At the back of a serving robot, a removable panel carries the key switch, the charging socket and the dock contacts. The panel needs something to be screwed to. Sizes are in mm from the robot's middle and from the top of the base plate.

- The panel's inner face stands upright, 216 behind the middle. Its two M5 screws come from behind, 20 to each side and 52 up.
- The base plate has two M4 threads, 20 to each side and 202.5 behind.
- With the panel off, the battery slides out over this part, 70 above the plate.
- Two casters swivel through openings of 57 radius in the plate, centred 80 to each side and 160 behind.
- Backing into the dock can push on the panel 78 up with 155 N, all that the wheels can give.
- Floors are mopped.

An angle does it: one leg on the base plate, the other behind the panel, bent once from 4 mm mild steel and powder-coated.

The upright leg ends 66 mm up, so the battery passes with 4 mm to spare. The panel's M5 threads are cut straight into it, since the panel is opened from outside and nobody can hold a nut behind it.

The casters limit the width. At 64 mm wide, the foot's inner corners lie 60 mm from the casters' centres, just outside the openings of 57 mm radius. At 80 mm they would hang over them.

Docking is the load. 155 N at 74 mm above the foot gives 11.5 N m, and 11500/(64 x 4²/6) = 67 MPa at the bend. Tipping about the foot's front edge, 6.5 mm from the screws, pulls each M4 screw with about 930 N.

The part in FreeCAD (millimetres):

```python
"""Panel foot. Heights are from the floor, 36 below the base plate's top; +y is behind."""

import FreeCAD as App
import Part
from FreeCAD import Vector
import math

PLATE_Z, PLATE_T = 28, 8
PLATE_TOP = PLATE_Z + PLATE_T
PANEL_Y = 220
PANEL_T = 4
PANEL_SCREWS = [(-20, 88), (20, 88)]
FOOT_W, FOOT_TOP, FOOT_SCREWS = 64, 102, [(-20, 202.5), (20, 202.5)]
CLEAR = {2: 2.4, 2.2: 2.5, 2.9: 3.2, 3: 3.4, 3.5: 4, 4: 4.5, 4.2: 4.8, 5: 5.5, 6: 6.6, 8: 9}  # clearance holes


def folded(x, front, bottom, back, top, thick):
    """The section of a sheet bent up at the back, at x; the bend's inner radius is the sheet's thickness."""
    inner, outer = thick, 2 * thick
    y, z = back - outer, bottom + outer  # the bend's centre

    def point(py, pz):
        return Vector(x, py, pz)

    def middle(radius):
        return point(y + radius * math.sqrt(0.5), z - radius * math.sqrt(0.5))

    section = [
        Part.LineSegment(point(front, bottom), point(y, bottom)),
        Part.Arc(point(y, bottom), middle(outer), point(back, z)),
        Part.LineSegment(point(back, z), point(back, top)),
        Part.LineSegment(point(back, top), point(back - thick, top)),
        Part.LineSegment(point(back - thick, top), point(back - thick, z)),
        Part.Arc(point(back - thick, z), middle(inner), point(y, bottom + thick)),
        Part.LineSegment(point(y, bottom + thick), point(front, bottom + thick)),
        Part.LineSegment(point(front, bottom + thick), point(front, bottom)),
    ]
    return Part.Face(Part.Wire([s.toShape() for s in section]))


back = PANEL_Y - PANEL_T
foot = folded(-FOOT_W / 2, FOOT_SCREWS[0][1] - 6.5, PLATE_TOP, back, FOOT_TOP, PANEL_T).extrude(Vector(FOOT_W, 0, 0))
holes = [Part.makeCylinder(5 / 2, PANEL_T + 2, Vector(x, back + 1, z), Vector(0, -1, 0)) for x, z in PANEL_SCREWS]
holes += [Part.makeCylinder(CLEAR[4] / 2, PANEL_T + 2, Vector(x, y, PLATE_TOP - 1)) for x, y in FOOT_SCREWS]
foot = foot.cut(holes)

result = foot
Part.show(result)
```
